At the root of each fork of a pallet truck, two upright plates stand in front of the heel plate, 150.6 mm apart. The inner one runs high up the heel plate; the outer one is short, because the heel plate narrows above it. A tie is needed that brings the outer plate's share of the fork's bending across to the inner one.
- Torque along the tie: 0.6 kN m, at every lift of a full load.
- It is joined to both upright plates and to the heel plate behind it.
- The upright plates reach 55 mm forward of the heel plate.
- A crank swings underneath: stay more than 130 mm above the floor, forks down.
- The heel plate narrows at 216 mm above the floor.
- The frame is stoved at about 200 °C after joining.
- 400 a year.

The load is torsion, which calls for a closed section. Stock box of 50.8 × 76.2 × 4.76 mm in S355 encloses about 3,290 mm² at mid-wall, so 0.6 kN m gives 0.6 × 10⁶ / (2 × 3,290 × 4.76) = 19 MPa. A flat bar of 76 × 12.7 mm would see about 160 MPa from the same torque.

The 76.2 mm side stands upright. Centred at 172 mm above the floor, the box spans 134 to 210 mm, clear of the crank and below the narrowing. Its 50.8 mm depth stays behind the upright plates' front edges.

It is sawn square to 150.6 mm and welded to both plates, which close its ends. Air trapped inside would blow through the last weld and swell in the oven, so a 4 mm vent is drilled in the underside, where water can't stand in it.

CAD program (CadQuery, mm):

```python
"""Heel box. The origin is the middle of the box, 172 mm above the floor with the forks down; x runs along the box, y toward the heel plate, z up."""

import cadquery as cq

PLATE = 4.76
STRIP = 7.94
VENT = 4
FORK_W = 176
HEEL_BOX = (50.8, 76.2)
LUG_IN = FORK_W / 2 - PLATE - STRIP


def oblong(depth, height, radius):
    """A bar along the box with its long edges rounded."""
    return (
        cq.Workplane("YZ")
        .rect(depth, height)
        .extrude(LUG_IN, both=True)
        .edges("|X")
        .fillet(radius)
    )


depth, height = HEEL_BOX
box = oblong(depth, height, 2 * PLATE)
box = box.cut(oblong(depth - 2 * PLATE, height - 2 * PLATE, PLATE))
box = box.cut(cq.Workplane("XY").circle(VENT / 2).extrude(-height))  # lets the air out in welding and stoving

result = box
```
